When a coolant coupling is parted, this sprung valve shuts the plug half, flush with its face. On joining, a fixed stem pushes it back and coolant must flow through it. Distances are from the plug's face.

- Plug bore: 9 mm throat to 4.0, a seat at 30° to the axis widening to 10 mm at 4.87, then a 13 mm chamber.
- An O-ring, 6.2 × 1.5, seals the throat and must hold for the first 2 mm of travel.
- The stem's 8.9 mm head pushes with up to 90 N (loop at 10.3 bar), for up to 13.0 mm. Coolant passes around that head.
- A flat floor at 41.8 has a 9 mm port in its middle and must stop the valve soon after 13.0 mm.
- The spring, 12.5 mm outside and 10.5 inside, stands on the floor and gives the 13 N wanted when 24.5 long.
- At least 45 mm² open; 25% glycol, 0 to 70 °C.
- 20,000 a year.

The coolant passes outside the head but through the middle behind it, so the valve is a solid head joined to an open tube. It is turned from 6061-T6 and hard anodised, since it slides in the chamber.

The 8.9 mm head carries the O-ring on a 6.4 mm root, centred 1.6 mm behind the face. It leaves the throat after about 2.4 mm. A 30° cone, out to 9.6 mm, rests on the plug's seat.

Behind that, the head tapers at 30° to a 4.6 mm neck. Four 5 mm windows are drilled along the same slope. They start square on the cone in front of the guide, so the drill doesn't wander, and they turn the flow gently into an 8.4 mm bore of 55 mm².

A 12.9 mm guide runs in the chamber, and its rear face at 17.3 seats the spring. The 10 mm tube carries the spring and ends at 28.6, so it meets the floor after 13.2 mm.

CAD program (CadQuery, mm):

```python
"""Plug valve."""

from math import radians, tan
import cadquery as cq

PLAY = 0.1  # comes off each sliding shaft; with its limits the fit has 0.1 to 0.17
BREAK = 0.15  # chamfer on an edge that stays crisp
FACE_BREAK = 0.1  # chamfer between a valve face and its throat
DRILL_CONE = 59  # half angle of a drill's point
GLAND_W = 2
GLAND_H = 1.3
FLOOR_AT = 6.5  # depth of the floor beyond PLUG_L
FACE_D = 9  # throat of the plug
HEAD_D = FACE_D - PLAY
HEAD_GLAND_D = FACE_D - 2 * GLAND_H
STROKE = 13.2  # of the valve, from its seat to its rear stop
PLUG_L = 35.3
THROAT_L, SEAT_ANGLE, CHAMBER_D = 4, 30, 13
TUBE_D, TUBE_BORE, TUBE_BORE_AT = 10, 8.4, 15.5
POPPET_GLAND_AT = 0.6
RIDGE_D, RIDGE_END, NECK_D = 9.6, 4.9, 4.6  # behind its seat the head tapers to a neck, and leads the coolant to the windows
WINDOW_D, WINDOW_CIRCLE_D, WINDOW_ANGLE, WINDOWS = 5, 9.4, 30, 4  # drilled along that taper, square into the guide's front
WINDOW_L = 6  # to where the drill runs free in the bore
GUIDE_D = CHAMBER_D - PLAY
PLUG_SPRING_L = 24.5
GUIDE_END = PLUG_L + FLOOR_AT - PLUG_SPRING_L
POPPET_L = PLUG_L + FLOOR_AT - STROKE


def rise(d1, d2, angle):
    """Length of a cone between two diameters, at an angle to the axis."""
    return abs(d2 - d1) / 2 / tan(radians(angle))


SEAT_END = THROAT_L + rise(FACE_D, TUBE_D, SEAT_ANGLE)
NECK_AT = RIDGE_END + rise(NECK_D, RIDGE_D, WINDOW_ANGLE)
WINDOW_AT = NECK_AT + rise(NECK_D, WINDOW_CIRCLE_D, 90 - WINDOW_ANGLE)
GUIDE_AT = NECK_AT + rise(NECK_D, GUIDE_D, 90 - WINDOW_ANGLE)
POPPET_OUTSIDE = [
    (HEAD_D - 2 * FACE_BREAK, 0), (HEAD_D, FACE_BREAK), (HEAD_D, SEAT_END - rise(HEAD_D, TUBE_D, SEAT_ANGLE)),
    (RIDGE_D, SEAT_END - rise(RIDGE_D, TUBE_D, SEAT_ANGLE)), (RIDGE_D, RIDGE_END),
    (NECK_D, NECK_AT), (GUIDE_D, GUIDE_AT), (GUIDE_D, GUIDE_END - BREAK),
    (GUIDE_D - 2 * BREAK, GUIDE_END), (TUBE_D, GUIDE_END), (TUBE_D, POPPET_L - BREAK), (TUBE_D - 2 * BREAK, POPPET_L)]
POPPET_BORE = [(0, TUBE_BORE_AT - rise(0, TUBE_BORE, DRILL_CONE)), (TUBE_BORE, TUBE_BORE_AT), (TUBE_BORE, POPPET_L)]


def turned(contour):
    """The solid of revolution between a contour and the axis."""
    corners = [(0, contour[0][1]), *contour, (0, contour[-1][1])]
    points = list(dict.fromkeys((d / 2, -depth) for d, depth in corners))
    return cq.Workplane("XZ").polyline(points).close().revolve(360, (0, 0, 0), (0, 1, 0))


def groove(root_d, open_d, at, width):
    """The ring that cuts a square groove."""
    return cq.Workplane("XY", origin=(0, 0, -at)).circle(open_d / 2).circle(root_d / 2).extrude(-width)


valve = (
    turned(POPPET_OUTSIDE)
    .cut(turned(POPPET_BORE))
    .cut(groove(HEAD_GLAND_D, HEAD_D, POPPET_GLAND_AT, GLAND_W))
)

window = (
    cq.Workplane("XY")
    .circle(WINDOW_D / 2)
    .extrude(WINDOW_L, both=True)
    .rotate((0, 0, 0), (0, 1, 0), WINDOW_ANGLE)
    .translate((WINDOW_CIRCLE_D / 2, 0, -WINDOW_AT))
)
for i in range(WINDOWS):
    valve = valve.cut(window.rotate((0, 0, 0), (0, 0, 1), i * 360 / WINDOWS))

result = valve
```
